A gimbal's radio receiver has a whip aerial whose end must be held out beside the pan motor. Four posts between an upper and a lower frame make a light outrigger there; this is the frame, the same above and below.

Measured from the pan axis:
- It is held at two lugs of the motor housing, with M3 holes at (42, 0) and (21, 36.4).
- The 6 mm posts have M3 threads at (54, 16), (78, 46), (66, 78) and (30, 78).
- The aerial's end lies on the upper frame at (72, 38).
- Everything pans without end, inside fixed aerial tips. Stay within 115 mm of the axis.
- People will grab it: allow 30 N sideways at the outer posts, shared by both frames.
- It hangs on a balanced camera mount, so it must be light.
- 40 a year.

The frame only has to join six holes, so I draw struts from hole to hole and leave the rest open. Cut by laser from 1.9 mm 7075-T6, it needs no further work but finishing.

The struts are 6 wide and swell to 9 mm discs round the 3.4 mm holes, so the metal beside a screw is about as wide as the strut. They run round the outside from one lug to the other, and the motor housing closes the loop. One diagonal from (78, 46) to (30, 78) stiffens the outer end.

Each frame takes 15 N of a hand's pull, at most 82 mm from a lug. If a single strut took all of it, 1.23 N m on 11.4 mm³ would be 108 MPa, far below yield.

The furthest disc reaches 107 mm from the pan axis, inside the 115 allowed. The strut between the first two posts runs under the aerial's end.

The model, in FreeCAD:

```python
"""Cage frame."""

import math
import FreeCAD as App
import Part
from FreeCAD import Vector

CLEAR = {2.5: 2.9, 3: 3.4, 4: 4.5, 5: 5.5}
PLATE = 1.9
LOBE_R = 42
CAGE_POSTS = [(54, 16), (78, 46), (66, 78), (30, 78)]  # so shallow that it pans inside the tips of the video aerials


def polar(r, angle):
    return (r * math.cos(math.radians(angle)), r * math.sin(math.radians(angle)))


def aim(a, b):
    """Placement at a with its x axis towards b."""
    angle = math.degrees(math.atan2(b[1] - a[1], b[0] - a[0]))
    return App.Placement(Vector(*a, 0), App.Rotation(Vector(0, 0, 1), angle))


feet = [polar(LOBE_R, 0), polar(LOBE_R, 60)]
nodes = [feet[0], *CAGE_POSTS, feet[1]]

solids = []
for a, b in [*zip(nodes, nodes[1:]), (nodes[2], nodes[4])]:
    bar = Part.makeBox(math.dist(a, b), 6, PLATE, Vector(0, -3, 0))
    bar.Placement = aim(a, b) * App.Placement(Vector(0, -3, 0), App.Rotation()) if bar.Placement.Base.Length else aim(a, b)
    solids.append(bar)

# each boss has its seam inside a bar
for a, b in zip(nodes, [*nodes[1:], nodes[-2]]):
    boss = Part.makeCylinder(4.5, PLATE)
    boss.Placement = aim(a, b)
    solids.append(boss)

holes = [Part.makeCylinder(CLEAR[3] / 2, PLATE + 2, Vector(*n, -1)) for n in nodes]

frame = solids[0].multiFuse(solids[1:]).removeSplitter()
result = frame.cut(holes)
Part.show(result)
```
